A racing drone's propellers are changed at the field, often several times a day. This nut holds one on its motor. Measure from the motor's top face, where the propeller sits.

- Shaft: M5 x 0.8, right-hand at all four corners, threaded from 1.2 to 12.2.
- Propeller hub: 5 mm bore, 6.5 mm high. For transport the nut is run right down with no propeller on.

Two of the four rotors turn the opposite way, and all are braked electrically, so the nut must not work loose in either sense. Thread lock is out, as the nut comes off too often. Lift is 8 N and torque 0.09 N m. Pilots use a small open spanner. Nothing limits the height. 1,200 a year.

The nut has to work at two heights. With no propeller the shaft reaches 12.2 mm into it, so the blind thread is 13.5 mm deep. On a 6.5 mm hub only 5.7 mm of shaft enters, and 3.9 mm of that meets thread: almost five turns, ample for 8 N.

Locking both ways calls for friction. A groove, 6 mm across and 1 mm high, sits just behind the mouth for a slit nylon ring, so the shaft always passes through it.

The nut is turned from 7075 to save mass on the rotor, then anodised. The shank is 8 mm across. Two flats for a 7 mm spanner start at 2.5 mm, above the groove, so the wall there keeps its full 1 mm. An 8.4 mm ball closes the blind end. The 6.4 mm neck below it surrounds only thread that a fitted propeller leaves empty.

The model, in build123d:

```python
"""Ball nut. M5 propeller nut, run down on the bell; a hub of 6.5 lifts it by as much, and 3.9 of thread still bear.
A nylon insert behind its mouth locks it in both ways of turning; the flats take a 7 mm spanner"""

from math import sqrt
from build123d import *

PROP_THREAD = 5
NUT_D, NUT_SHANK, NUT_CONE, NECK_D, BALL_D, BALL_Z = 8, 7.6, 0.7, 6.4, 8.4, 12
NUT_FLATS, Z_FLATS, NUT_CORE, NUT_DRILL_DEPTH, NUT_THREAD = 7, 2.5, 4.2, 14.7, 13.5
NUT_MOUTH = 5.2
Z_INSERT = 0.8
INSERT_D = 6
INSERT_H = 1
ON_BASE = (Align.CENTER, Align.CENTER, Align.MIN)

z_neck = BALL_Z - sqrt(BALL_D**2 - NECK_D**2) / 2
with BuildPart() as nut:
    with BuildSketch(Plane.XZ):
        with BuildLine():
            Polyline((0, BALL_Z + BALL_D / 2), (0, 0), (NUT_D / 2, 0), (NUT_D / 2, NUT_SHANK), (NECK_D / 2, NUT_SHANK + NUT_CONE), (NECK_D / 2, z_neck))
            RadiusArc((NECK_D / 2, z_neck), (0, BALL_Z + BALL_D / 2), -BALL_D / 2)
        make_face()
    revolve(axis=Axis.Z)
    with Locations((0, 0, Z_FLATS)), GridLocations(0, NUT_FLATS + 2, 1, 2):
        Box(NUT_D, 2, NUT_SHANK + NUT_CONE - Z_FLATS, align=ON_BASE, mode=Mode.SUBTRACT)
    with Locations(Plane.YX):
        Hole(NUT_MOUTH / 2, Z_INSERT)
        Hole(PROP_THREAD / 2, NUT_THREAD)
        Hole(NUT_CORE / 2, NUT_DRILL_DEPTH)
    with Locations((0, 0, Z_INSERT)):
        Cylinder(INSERT_D / 2, INSERT_H, align=ON_BASE, mode=Mode.SUBTRACT)

result = nut.part
```
